At the top of each of two door belts an idler pulley turns on a stud. This part ties the stud to the robot's upright and sets the belt's tension. Datum: idler axis; x rearward, z up.

- Idler: M6 stud. The belt's middle runs 17 from the upright's face.
- Upright: flat face from x = 12 to 52, with M5 threads at x = 32, z = -4 and z = 30.
- Tension: at least 3 mm of vertical adjustment each way.
- Load: 300 N downward on the idler, belt tension included.
- A tab on the moving door rises to z = -22, close in front of the upright's face.
- The robot's left and right sides are mirrored; one part for both is preferred.
- 6,000 a year.

The stud stands beside the upright, not over it, so a flat plate reaches across. With no bends and a through thread, it takes the stud from either face, and one part serves both belts.

It is laser-cut from 6 mm mild steel, tapped and zinc plated. The thickness gives the M6 stud a full diameter of thread, and leaves 11 from the plate to the belt's middle. From the plate's mid-plane, 300 N acts on a lever of 14 and twists the section through the stud's hole, where some 33 of height is left, with only 300 × 14 / (33 × 6² / 3) = 11 MPa.

Two vertical slots give over 4 mm each way. The belt pulls along them, so friction must hold. The pull acts 32 ahead of the two M5 screws, which stand 34 apart, so each takes 150 N downward and 300 × 32 / 34 = 282 N sideways, together 320 N. At about 4 kN, with a friction of 0.15, each holds 600 N.

The lower edge is at z = -16. Even slid fully down, it stays over 1 above the door's tab. The upper front corner is cut away, as nothing loads it.

CAD program (build123d, mm):

```python
"""Idler plate. It slides up on its slots to tighten the belt.

It is drawn flat: y here is the brief's z, and z here is the thickness.
"""

from build123d import *

HEAVY_PLATE = 6
PLATE = 3
SHELF_Z = 296
SHELF_TOP = SHELF_Z + PLATE
BELT_PITCH = 3
PULLEY_TEETH = 24
LIFT_BELT_L = 816
MOTOR_BELT_L = 150
LIFT_SPAN, MOTOR_SPAN = [(length - PULLEY_TEETH * BELT_PITCH) / 2 for length in (LIFT_BELT_L, MOTOR_BELT_L)]
SHAFT_Y = -32
SHAFT_HEIGHT = 15
SHAFT_Z = SHELF_TOP + SHAFT_HEIGHT
IDLER_Z, IDLER_SCREW_Z = SHAFT_Z + LIFT_SPAN, (682, 716)


def holes(points, d):
    """Round holes in the open sketch."""
    with Locations(*points):
        Circle(d / 2, mode=Mode.SUBTRACT)


with BuildPart() as plate:
    with BuildSketch() as outline:
        Polygon((-12, -16), (12 - SHAFT_Y, -16), (12 - SHAFT_Y, 44), (-12 - SHAFT_Y, 44), (-12, 10), align=None)
        fillet(outline.vertices(), 5)
        holes([(0, 0)], 6)
        with Locations(*[(-SHAFT_Y, z - IDLER_Z) for z in IDLER_SCREW_Z]):
            SlotCenterToCenter(8, 6, rotation=90, mode=Mode.SUBTRACT)
    extrude(amount=HEAVY_PLATE)

result = plate.part
```
